An ABS propeller duct, 40 mm long, has to stand on the flat side of an aluminium strut, and this piece joins the two. The duct's outside swells from 32.5 mm radius at its leading face to 34.5 at 10 mm aft, and falls to 33 at its tail. The strut's face is parallel to the duct's axis and 41.5 mm from it, and may be milled 1 mm deep. The strut is 18 mm thick, and screws can pass through it from behind. Free room on its face runs from 1 to 39 mm aft of the duct's leading face, and, between the weld beads at the strut's ends, from 17 mm on the hull's side of the duct's axis to 5 mm on the other. The duct must come off for repair, and any replacement must fit. Sixty are needed a year, for wet outdoor use.

The foot is ABS, because solvent cement then joins it to the duct as one material. Sixty small saddles a year don't pay for a mould, so it is printed.

Its base is 20 x 35 mm with 4.5 mm corners, and lies in the 1 mm pocket in the strut, 42.5 from the duct's axis. The pocket sets its place, so ducts can be exchanged. The top is hollowed to the duct's own swelling outline, which gives the cement an even film. The foot is about 8 mm high under the duct's axis and grows to nearly 12 toward the hull.

Four 4 mm holes on 11 x 26 take heat-set M3 inserts, since threads in printed ABS wouldn't stand repeated removal. One row lies under the duct's axis and the other 11 mm toward the hull, where there is more room. Each hole keeps 2.5 mm of plastic to the edge.

The model, in build123d:

```python
"""Starboard duct foot."""

from math import atan2, degrees, radians, sin
from build123d import *

AXIS_Z = 80
POD_X = 85.5
SKID_X = 78.5
SKID_R = 22.5
SKID_DROP = AXIS_Z - SKID_R
STRUT_ANGLE = degrees(atan2(SKID_DROP, SKID_X))
FIN_T = 18
REAR_STRUT_Y = 249
DUCT_Y = 229
DUCT_L = 40
DUCT_LIP = 0.8
DUCT_THROAT = 10
DUCT_TAIL_R = 33
DUCT_R = 34.5  # the duct's largest outside radius
DUCT_SCREW_PITCH, DUCT_SCREW_ROWS, DUCT_FOOT_RIM, INSERT_D = 26, (0, -11), 4.5, 4
DUCT_SEAT_DEPTH = 1
DUCT_FOOT = POD_X * sin(radians(STRUT_ANGLE)) - FIN_T / 2 + DUCT_SEAT_DEPTH


def backwards(points):
    arcs = [-p[2] if len(p) > 2 else 0 for p in points[1:]] + [0]
    return [(*p[:2], arc) if arc else p[:2] for p, arc in zip(points, arcs)][::-1]


def sweep_r(rise, run):
    """The radius of an arc that leaves a line and stands rise off it after run."""
    return (rise**2 + run**2) / (2 * rise)


def outline(points, plane=Plane.XY):
    with BuildSketch(plane) as sketch:
        with BuildLine():
            for a, b in zip(points, points[1:] + [points[0][:2]]):
                if len(b) > 2:
                    RadiusArc(a[:2], b[:2], -b[2])
                elif a[:2] != b:
                    Line(a[:2], b)
        make_face()
    return sketch.sketch


def section(outside, inside):
    return outline(outside + backwards(inside))


SIDES = (1, -1)
DUCT_FOOT_SIZE = (2 * DUCT_FOOT_RIM - DUCT_SCREW_ROWS[1], 2 * DUCT_FOOT_RIM + DUCT_SCREW_PITCH)


def duct_lip(r, side):
    """From the leading face to the throat, on the outside (side 1) or in the bore (side -1)."""
    return [(r - 2 * side, 0), (r - side, DUCT_LIP, side * sweep_r(DUCT_LIP, 1)), (r, DUCT_THROAT, side * sweep_r(1, DUCT_THROAT - DUCT_LIP))]


DUCT_OUTSIDE = duct_lip(DUCT_R, 1) + [(DUCT_TAIL_R, DUCT_L, sweep_r(DUCT_R - DUCT_TAIL_R, DUCT_L - DUCT_THROAT))]
DUCT_INSERTS = [(row, REAR_STRUT_Y - DUCT_Y + side * DUCT_SCREW_PITCH / 2) for row in DUCT_SCREW_ROWS for side in SIDES]


def make_port_duct_foot():
    with BuildPart() as foot:
        with BuildSketch(Plane.XY.offset(-DUCT_FOOT)):
            with Locations((DUCT_SCREW_ROWS[1] / 2, REAR_STRUT_Y - DUCT_Y)):
                RectangleRounded(*DUCT_FOOT_SIZE, DUCT_FOOT_RIM)
            with Locations(DUCT_INSERTS):
                Circle(INSERT_D / 2, mode=Mode.SUBTRACT)
        extrude(amount=DUCT_FOOT / 2)
        revolve(section(DUCT_OUTSIDE, [(0, 0), (0, DUCT_L)]), Axis.Y, mode=Mode.SUBTRACT)
    return foot.part


result = mirror(make_port_duct_foot(), Plane.YZ)
```
